This is the inner half of a toy car's gearbox, closed by a cover at the joint plane. Positions run from the output axis toward the motor, and depths from the joint. A 7 mm journal turns at 0, with its thrust collar ending 7.4 deep. A 2 mm gear pin at 11.25 ends 8.3 deep, and the gear on it reaches 4.9. The largest gear has a 9.3 mm tip radius about the output axis. The motor, 20 mm round with flats 15 mm apart and a 6 mm nose, starts at 25.8; its cap catches by a 3.7 × 3.35 mm window from 29.15. The cover has 1.78 mm holes at −8.5, ±8.5, and 2 mm thread-cutting screws at 22.7, ±5.2 that enter 6.4 mm. M2.5 mounting screws pass at 20.6, ±8.75 to a flat support 9.4 deep. Stall torque is 0.08 N m. Make 60,000 a year.

Bearing, pin seat, motor bed and screw bosses all open toward the joint, so one ABS moulding can hold them in true position.

The shell is 37 × 22.4 mm with 1.2 mm walls, which leaves 0.7 mm round the largest gear. The output journal runs in a 7.1 mm hole through a thickened boss, from 7.6 mm deep to the outside. That leaves the collar 0.2 mm of play. The gear pin stands in a blind 2.02 mm seat, 3.3 mm deep, in a boss that stops 0.1 mm short of the gear.

Half a cradle holds the first 11 mm of the motor, and a barb 1.1 mm high catches the cap. Two 1.8 mm pegs press into the cover and align the halves. Their posts are cored from outside, so that no thick plastic sinks. The cover's screws cut into pilots that narrow from 1.7 mm at the joint to 1.5 mm at the outer face.

At stall the mounting screws, 17.5 mm apart, each take 80 / 17.5 = 4.6 N, which their 4.6 mm bosses carry easily.

The model, in build123d:

```python
"""Gearbox case. The inner half: pegs, screw pilots and the tall boss that the gear pin stands in.

z is the depth from the joint; only PIN_FOOT and CROWN_Z, for the gear pin and the gear on it, count the other way, toward the cover.
"""

from functools import cache
from math import radians, tan
from build123d import *

DRAFT = 0.6  # degrees, on moulded walls
LEAN = tan(radians(DRAFT))
ON_FLOOR = (Align.CENTER, Align.CENTER, Align.MIN)
HANGING = (Align.CENTER, Align.CENTER, Align.MAX)
BOX_HEIGHT, BOX_HALF, BOX_TAIL, BOX_FRONT = 22.4, 9.4, -11.2, 25.8
BOX_WALL, BOX_FLOOR, BOX_CORNER = 1.2, 1.3, 4
LUG_LENGTH, LUG_WIDTH, LUG_HOLE = 5, 5, 2.8
MOUNT_X, MOUNT_PITCH, MOUNT_HOLE = 20.6, 17.5, 3  # the mounting holes of TT gear motors
MOUNT_AT = [(MOUNT_X, way * MOUNT_PITCH / 2) for way in (1, -1)]
SCREW_AT = [(22.7, 5.2), (22.7, -5.2)]
SCREW_D = 2
PEG_AT, PEG_D, PEG_LENGTH = [(-8.5, 8.5), (-8.5, -8.5)], 1.8, 2
BEARING_Z, JOURNAL_D, RUNNING_PLAY = 7.6, 7, 0.1
CRADLE_END, CRADLE_WALL, MOTOR_PLAY = 36.8, 1, 0.1
BARB_FROM, BARB_LENGTH, BARB_WIDTH, BARB_HEIGHT = 29.2, 3, 3.4, 1.1
MODULE = 0.5
SMALL_TEETH = 15
LARGE_TEETH = 30
GEAR_PIN_X = MODULE * (SMALL_TEETH + LARGE_TEETH) / 2
PIN_FOOT = -8.3
PIN_SEAT = 2.02
LEAD_IN = 0.3
CROWN_Z = (-4.9, -3.7, 1.2, 3.1)  # foot, top of disc, top of pinion, top of hub
END_PLAY = 0.1
MOTOR_R = 10
MOTOR_FLAT = 7.5
NOSE_D = 6


def two_flats(r, flat):
    """A circle cut to flats at y = +-flat."""
    with BuildSketch() as outline:
        Circle(r)
        Rectangle(4 * r, 2 * flat, mode=Mode.INTERSECT)
    return outline.sketch


def led_in_bore(d, mouth, end):
    """A bore along z with a chamfer at its lower mouth."""
    with BuildPart() as bore:
        with Locations((0, 0, mouth)):
            Cylinder(d / 2, end - mouth, align=ON_FLOOR)
            Cone(d / 2 + LEAD_IN, d / 2, LEAD_IN, align=ON_FLOOR)
    return bore.part


def box_outline(inset):
    with BuildSketch() as outline:
        with Locations(((BOX_TAIL + BOX_FRONT) / 2, 0)):
            Rectangle(BOX_FRONT - BOX_TAIL - 2 * inset, BOX_HEIGHT - 2 * inset)
        fillet(outline.vertices().group_by(Axis.X)[0], BOX_CORNER - inset)
    return outline.sketch


def cradle(wall, start, end):
    """Half the motor's outline, grown by wall, between two drafted ends."""
    with BuildPart() as bed:
        extrude(Plane.YZ.offset(start) * two_flats(MOTOR_R + MOTOR_PLAY + wall, MOTOR_FLAT + MOTOR_PLAY + wall), end - start)
        with BuildSketch():
            with Locations(((start + end) / 2, 0)):
                Rectangle(end - start, 2 * BOX_HEIGHT)
        extrude(amount=BOX_HALF, taper=DRAFT, mode=Mode.INTERSECT)
    return bed.part


def boss(d, foot, top=BOX_HALF - BOX_FLOOR / 2):
    """A drafted boss that hangs from the housing's floor."""
    return Pos(0, 0, foot) * Solid.make_cone(d / 2, d / 2 + (top - foot) * LEAN, top - foot)


@cache
def housing_half():
    """What case and cover share: the shell with its seam at z = 0, motor cradle, barb, tail lug, bosses and shaft bearing."""
    with BuildPart() as room:
        extrude(box_outline(BOX_WALL), BOX_HALF - BOX_FLOOR, taper=DRAFT)
        fillet(room.edges().group_by(Axis.Z)[-1], 0.4)
    with BuildPart() as half:
        extrude(box_outline(0), BOX_HALF, taper=DRAFT)
        fillet(half.edges().group_by(Axis.Z)[-1], 0.6)
        add(cradle(CRADLE_WALL, BOX_FRONT - 1, CRADLE_END))
        add(cradle(0, BOX_FRONT - MOTOR_FLAT * LEAN, CRADLE_END + 1), mode=Mode.SUBTRACT)
        with BuildSketch():
            with Locations((BOX_TAIL - LUG_LENGTH / 2 + 0.5, 0)):
                RectangleRounded(LUG_LENGTH + 1, LUG_WIDTH, 0.5)
            with Locations((BOX_TAIL - LUG_LENGTH / 2, 0)):
                Circle(LUG_HOLE / 2, mode=Mode.SUBTRACT)
        extrude(amount=BOX_FLOOR)
        add(room.part, mode=Mode.SUBTRACT)
        roof = MOTOR_FLAT + MOTOR_PLAY + CRADLE_WALL
        with BuildSketch(Plane.XZ):
            Polygon((BARB_FROM, roof), (BARB_FROM + BARB_LENGTH, roof), (BARB_FROM + 0.8, roof + BARB_HEIGHT), (BARB_FROM, roof + BARB_HEIGHT), align=None)
        extrude(amount=BARB_WIDTH / 2, both=True)
        for places, d, foot in ((MOUNT_AT, 4.6, 0), (SCREW_AT, 4.2, 0), (PEG_AT, 3.8, 0), ([(0, 0)], JOURNAL_D + 2.6, BEARING_Z)):
            with Locations(*places):
                add(boss(d, foot))
        with Locations((BOX_FRONT - BOX_WALL / 2, 0)):  # seat of the motor's nose
            Cylinder((NOSE_D + MOTOR_PLAY) / 2, 2 * BOX_WALL, rotation=(0, 90, 0), mode=Mode.SUBTRACT)
        add(led_in_bore(JOURNAL_D + RUNNING_PLAY, BEARING_Z, BOX_HALF), mode=Mode.SUBTRACT)
    return half.part


def cored(places, d, depth=BOX_HALF):
    """Drafted holes from the seam, d across at their far end."""
    return [Pos(x, y) * Solid.make_cone(d / 2 + depth * LEAN, d / 2, depth) for x, y in places]


pin_boss = -CROWN_Z[0] + END_PLAY
with BuildPart() as case:
    add(housing_half())
    add(cored(MOUNT_AT, MOUNT_HOLE - 0.1), mode=Mode.SUBTRACT)
    with Locations((GEAR_PIN_X, 0)):
        add(boss(4.4, pin_boss))
    add(Pos(GEAR_PIN_X, 0) * led_in_bore(PIN_SEAT, pin_boss, -PIN_FOOT), mode=Mode.SUBTRACT)
    add(cored(SCREW_AT, 0.75 * SCREW_D), mode=Mode.SUBTRACT)
    with Locations(*PEG_AT):
        Cone(PEG_D / 2 - PEG_LENGTH * LEAN, PEG_D / 2, PEG_LENGTH, align=HANGING)
    chamfer(case.edges().group_by(Axis.Z)[0], LEAD_IN)
    with Locations(*[(x, y, BOX_HALF) for x, y in PEG_AT]):  # the peg posts are cored from outside
        Cone(PEG_D / 2 - 0.1, PEG_D / 2, BOX_HALF - PEG_LENGTH, align=HANGING, mode=Mode.SUBTRACT)

result = case.part
```
